Body of a grinder's wheelhead. Datums: the spindle axis, running left to right, and the tilt axis, crossing 27 mm below it from front to back.

- Spindle: 4,071 rpm, two pairs of 7008 bearings (40 x 68 x 15 mm), 54-84 mm left and 90-120 mm right. The right pair floats.
- Wheel, at left: worn from 150 to 118 mm, it must still meet work in front before the body does.
- Mount: flat face 70 mm behind the spindle; 40 mm pivot pin, 12 mm deep; M10 clamp screws 97 mm above and below it. Tilt ±15°, readable.
- Motor plate, 86 mm left: four M8 screws, 28 mm behind the spindle (±34 mm high) and 60 mm behind (±30 mm).
- Cap, 134 mm right: M70x1.5.
- Lock pin: 8 mm, from above, 47 mm left.
- Tooth rest in front, guard on top: T-slots 12.
- 50 N grinding force, dry grit, 200 a year.

The worn wheel has a radius of 59 mm, so I put the body's front 55 mm from the spindle. The wheel then stands 4 mm proud at the end of its life and 20 mm when new.

Grey iron is stiff and damps vibration. Sand casting gives the block, its rear disc and a cored room below in one pour, and 200 a year pay for the pattern.

The spindle bore is 68 mm at both bearing pairs and 60 mm between them. The left pair rests on a shoulder. The right seat is 34 mm long for 30 mm of bearings, so that pair can move as the spindle warms.

The front wall is 33 mm thick where the tooth rest's T-slot takes 20 mm of it. The guard's slot ends 8 mm above the bore.

At the back a 220 mm disc bears on the mount. It reaches past the block above and below, so a spanner gets at the clamp screws, and its rim carries the tilt scale in degrees. With 31 equal lines and no figures, an angle would have to be counted from one end. So the lines at 0, 5, 10 and 15° are 7 mm long, the others 4.5 mm, and the long ones have figures 3 mm high stamped in front of them.

CAD program (CadQuery, mm):

```python
"""Head body."""

import math
import cadquery as cq

EDGE_BREAK = 0.5  # on the machined edges of the front and the top, where a hand meets them
TICK_CUTTER, TICK_DEPTH, TICK_LENGTH, LINE_LENGTH = 1, 0.12, 4.5, 6
LONG_TICK = 7  # every fifth degree of the tilt scale
FIGURE_FRONT, FIGURE_DEPTH, FIGURE_PITCH = 58, 0.2, 2.2
FIGURES = {  # outlines of the stamped figures, 3 high
    "0": [[(-0.8, 0), (0.8, 0), (0.8, 3), (-0.8, 3)], [(-0.4, 0.4), (0.4, 0.4), (0.4, 2.6), (-0.4, 2.6)]],
    "1": [[(-0.2, 0), (0.2, 0), (0.2, 3), (-0.2, 3)]],
    "5": [[(-0.8, 0), (0.8, 0), (0.8, 1.7), (-0.4, 1.7), (-0.4, 2.6), (0.8, 2.6),
           (0.8, 3), (-0.8, 3), (-0.8, 1.3), (0.4, 1.3), (0.4, 0.4), (-0.8, 0.4)]],
}
CLEARANCE = {4: 4.5, 5: 5.5, 6: 6.6, 8: 9, 10: 11, 12: 13.5}
T_SLOTS = {10: (17, 7, 17), 12: (20, 8, 20), 14: (24, 10, 24)}  # throat: head room's width and height, floor

B7008 = (40, 68, 15)
CARRIAGE_Y = 540
ECCENTRIC = 60
COLUMN_Y = CARRIAGE_Y + ECCENTRIC
MOUNT_FACE = -65
TILT_PIVOT = (40, 30)
PIVOT_SEAT = 12
SPINDLE_Y, SPINDLE_Z, TILT_Z, HEAD_TILT, TILT_DISC, TILT_RADIUS = 465, 1146, 1119, 15, 220, 97
HEAD_X, HEAD_HALF, HEAD_Z = (-86, 134), 55, (-111, 58)
LOCK_PIN_AT = (-47, 0, HEAD_Z[1])
SPINDLE_SHOULDERS = (-90, 54)
CAP_THREAD = (70, 1.5)
HEAD_BORES = [(CAP_THREAD[0], -122), (B7008[1], SPINDLE_SHOULDERS[0] + 2), (60, SPINDLE_SHOULDERS[1]), (B7008[1], -HEAD_X[0])]  # diameter, and where it ends, counted to the left; the right pair floats
LOCK_SCREW_D, LOCK_SCREW_LENGTH, LOCK_SCREW_AT = 4, 30, (LOCK_PIN_AT[0] - 32.7, 0, 38)
TILT_DISC_FACE, HEAD_STEP, HEAD_SLOT_Z, GUARD_SLOT = COLUMN_Y + MOUNT_FACE - SPINDLE_Y, (8, -86), -55, 75
HEAD_PIVOT = cq.Plane(origin=(0, 0, TILT_Z - SPINDLE_Z), xDir=(1, 0, 0), normal=(0, 1, 0))
PLATE_SCREW_D, PLATE_SCREW_LENGTH, PLATE_SCREW_GRIP = 8, 35, 21
PLATE_SCREWS = [(y, s * z) for y, z in ((28, 34), (60, 30)) for s in (-1, 1)]


def block(xs, ys, zs):
    """A block between limits."""
    sizes = [high - low for low, high in (xs, ys, zs)]
    middle = tuple((low + high) / 2 for low, high in (xs, ys, zs))
    return cq.Workplane("XY").box(*sizes).translate(middle)


def t_slot(throat, length, at):
    """A T-slot along x in the face z = 0."""
    wide, high, floor = T_SLOTS[throat]
    neck = cq.Workplane(at).slot2D(length, throat).extrude(-floor)
    room = cq.Workplane(at).workplane(offset=-floor).slot2D(length + wide - throat, wide).extrude(high)
    return neck.union(room)


def tick_places(d, count, first, pitch):
    radius = (d + TICK_CUTTER) / 2 - TICK_DEPTH
    angles = [math.radians(first + k * pitch) for k in range(count)]
    return [(radius * math.cos(a), radius * math.sin(a)) for a in angles]


def head_body_core():
    return block((-66, 114), (-22, 38), (HEAD_Z[0] - 40, -48)).edges().fillet(12)


def tilt_ticks():
    return tick_places(TILT_DISC, 2 * HEAD_TILT + 1, 270 - HEAD_TILT, 1)


def tilt_figure(degrees):
    """The figure in front of a long line, on the tilt disc's rim."""
    text, axis = str(abs(degrees)), TILT_Z - SPINDLE_Z
    figure = cq.Workplane("XY", origin=(0, FIGURE_FRONT, axis + TILT_DISC / 2 - FIGURE_DEPTH))
    for k, digit in enumerate(text):
        shift = FIGURE_PITCH * (k - (len(text) - 1) / 2)
        for outline in FIGURES[digit]:
            figure = figure.polyline([(x + shift, y) for x, y in outline]).close()
    return figure.extrude(1).rotate((0, 0, axis), (0, 1, axis), degrees)


(left, right), (low, top), face = HEAD_X, HEAD_Z, TILT_DISC_FACE

body = block(HEAD_X, (-HEAD_HALF, HEAD_HALF), HEAD_Z)
body = body.union(
    cq.Workplane(HEAD_PIVOT).workplane(offset=HEAD_HALF).circle(TILT_DISC / 2).extrude(face - HEAD_HALF)
)
body = body.cut(
    cq.Workplane(HEAD_PIVOT).workplane(offset=face).circle(TILT_PIVOT[0] / 2).extrude(-PIVOT_SEAT)
)
body = body.cut(block((-TILT_DISC, left), (-TILT_DISC, TILT_DISC), (-TILT_DISC, TILT_DISC)))  # faced for the motor plate
body = body.cut(block(HEAD_X, (-HEAD_HALF, HEAD_STEP[0] - HEAD_HALF), (low, HEAD_STEP[1])))  # the ground face ends here
body = body.cut(head_body_core())

# T-slot 12, for the tooth rest
body = body.cut(t_slot(12, 400, cq.Plane(origin=(0, -HEAD_HALF, HEAD_SLOT_Z), xDir=(1, 0, 0), normal=(0, -1, 0))))
# T-slot 12, for the wheel guard
body = body.cut(t_slot(12, 2 * GUARD_SLOT, cq.Plane(origin=(0, -HEAD_HALF, top), xDir=(0, 1, 0), normal=(0, 0, 1))))

# the spindle's bores, from the right end to the left
start = right
for d, end in HEAD_BORES:
    body = body.cut(cq.Workplane("YZ", origin=(start, 0, 0)).circle(d / 2).extrude(-end - start))
    start = -end

body = body.cut(
    cq.Workplane("YZ", origin=(right, 0, 47)).pushPoints([(-32, 0), (42, 0)]).circle(6 / 2).extrude(-12)
)

# the lock pin and its screw
body = body.cut(cq.Workplane("XY", origin=LOCK_PIN_AT).circle(8 / 2).extrude(-32))
body = body.cut(cq.Workplane("XY", origin=LOCK_PIN_AT).circle(12 / 2).extrude(-8))
body = body.cut(
    cq.Workplane("YZ", origin=LOCK_SCREW_AT).circle(LOCK_SCREW_D / 2).extrude(LOCK_SCREW_LENGTH + 1)
)
body = body.cut(
    cq.Workplane("YZ", origin=LOCK_SCREW_AT).workplane(offset=-7).circle(5 / 2).extrude(7 + 16)
)

# the engraved divisions on the tilt disc's rim; every fifth is long and has its figure
short_ticks = [place for k, place in enumerate(tilt_ticks()) if k % 5]
for length, places in ((TICK_LENGTH, short_ticks), (LONG_TICK, tilt_ticks()[::5])):
    body = body.cut(
        cq.Workplane(HEAD_PIVOT)
        .workplane(offset=face - length)
        .pushPoints(places)
        .circle(TICK_CUTTER / 2)
        .extrude(length)
    )
for degrees in range(-HEAD_TILT, HEAD_TILT + 1, 5):
    body = body.cut(tilt_figure(degrees))

# clearance holes for the tilt screws
body = body.cut(
    cq.Workplane(HEAD_PIVOT)
    .workplane(offset=HEAD_HALF - 2)
    .pushPoints([(0, -TILT_RADIUS), (0, TILT_RADIUS)])
    .circle(CLEARANCE[10] / 2)
    .extrude(17)
)

# tapped holes for the motor plate
body = body.cut(
    cq.Workplane("YZ", origin=(left, 0, 0))
    .pushPoints(PLATE_SCREWS)
    .circle(PLATE_SCREW_D / 2)
    .extrude(PLATE_SCREW_LENGTH + PLATE_SCREW_D / 2 - PLATE_SCREW_GRIP)
)


def is_broken(edge):
    """The straight edges of the front and the top; short ones stay sharp."""
    at = edge.Center()
    return (
        edge.geomType() == "LINE"
        and edge.Length() > LINE_LENGTH
        and (at.y < 1 - HEAD_HALF or (at.z > top - 1 and at.y < HEAD_HALF - 1))
    )


body = body.edges().filter(is_broken).chamfer(EDGE_BREAK)

result = body
```
